An electronics box hangs behind a crane's mast on four of these parts, two on each side. They hold its back plate off the mast, so that cables can run down between.

Datum: the centreline of a slot that runs up the mast's side face, 10 mm from the mast's rear edge.

- The slot's opening is 6.2 mm; it takes M5 slot nuts.
- The plate's inner face lies 40 mm behind the datum.
- The plate has an M5 clearance hole for each part, 10 mm outward from the mast's side face. Its screw comes from behind.
- The box's height is found during fitting, and the plate's holes may be a little off.
- The whole box weighs about 2.5 kg and swings with the mast.
- Dry, dusty site.
- Quantity: 160 a year.

The part has to turn a fixing on the mast's side into one that faces backward. A short length of 50 × 20 mm slotted profile does that as it comes: it has a slot along each narrow end. It is only sawn to 54 mm and drilled, which suits 160 a year.

It lies flat on the mast's side. Two 5.5 mm holes, 24 mm apart, take M5 screws into the mast's slot, so it can't swivel and can still slide to the right height. The holes lie 40 mm from its rear end, which puts that end exactly against the plate.

The slot in that end is in the middle of the 20 mm thickness, 10 mm out from the mast, in line with the plate's hole. A slot nut there takes the plate's screw and slides up or down to meet it. Each block carries only about 6 N.

The model, in FreeCAD:

```python
"""Box block, with z up and x forward. The origin is its middle; the mast's slot, the brief's datum, runs at x = 15, and the rear end is at x = -25."""

import FreeCAD as App
import Part
from FreeCAD import Vector

PY = Vector(0, 1, 0)
PZ = Vector(0, 0, 1)
BOTH = (-1, 1)
PITCH = {3: 0.5, 4: 0.7, 5: 0.8, 6: 1, 8: 1.25, 10: 1.5, 12: 1.75, 14: 2, 16: 1.5, 20: 1.5}  # coarse, but fine for M16 and M20
CLEAR = {3: 3.4, 4: 4.5, 5: 5.5, 6: 6.6, 8: 9, 10: 11, 12: 13.5, 14: 15.5}
SLOT6 = dict(size=20, opening=6.2, lip=1.6, room=11, side=3.4, deep=6, port=5)  # 20 series profile, M5 port
HOLLOW = 8.2  # half the depth of the wide profile's hollow
RAIL_HOLES = 30
FRONT_W = 50
BOX_BLOCK_L = 54
BOX_BLOCK_SCREWS = (-12, 12)


def rounds(d, points, way, length):
    return [Part.makeCylinder(d / 2, length, Vector(*p), way) for p in points]


def holes(shape, d, points, way, depth):
    return shape.cut(rounds(d, points, way, depth))


def prism(points, length):
    corners = [Vector(x, y, -length / 2) for x, y in points]
    return Part.Face(Part.makePolygon(corners + corners[:1])).extrude(PZ * length)


def slotted(series, length, width=None):
    """A slotted aluminium profile along z, with its middle at the origin; with a width along x it has two cells and a hollow between them."""
    s, width = series, width or series["size"]
    half, reach = s["size"] / 2, (width - s["size"]) / 2
    floor = s["room"] / 2 - s["deep"] + s["side"]
    side = [(s["opening"] / 2, half + 1), (s["opening"] / 2, half - s["lip"]), (s["room"] / 2, half - s["lip"]), (s["room"] / 2, half - s["side"]), (floor, half - s["deep"])]
    slot = prism(side + [(-x, y) for x, y in side[::-1]], length)

    bar = Part.makeBox(width, s["size"], length, Vector(-width / 2, -half, -length / 2))
    bar = bar.makeFillet(1.5, [e for e in bar.Edges if e.BoundBox.ZLength > length / 2])

    cuts = [slot.rotated(Vector(), PZ, turn).translated(Vector(i * reach, 0, 0)) for i in BOTH for turn in (0, 180, -90 * i)]
    cuts += rounds(round(s["port"] - PITCH[s["port"]], 1), {(i * reach, 0, -length / 2) for i in BOTH}, PZ, length)
    if reach:
        wall = [(reach - 7.1, -HOLLOW), (reach - 7.1, -6), (reach - 4, -2.9), (reach - 4, 2.9), (reach - 7.1, 6), (reach - 7.1, HOLLOW)]
        cuts.append(prism(wall + [(-x, -y) for x, y in wall], length))
    return bar.cut(cuts)


piece = slotted(SLOT6, BOX_BLOCK_L, FRONT_W)
piece = holes(piece, CLEAR[5], [(RAIL_HOLES / 2, -10, z) for z in BOX_BLOCK_SCREWS], PY, 20)

result = piece.removeSplitter()
Part.show(result)
```
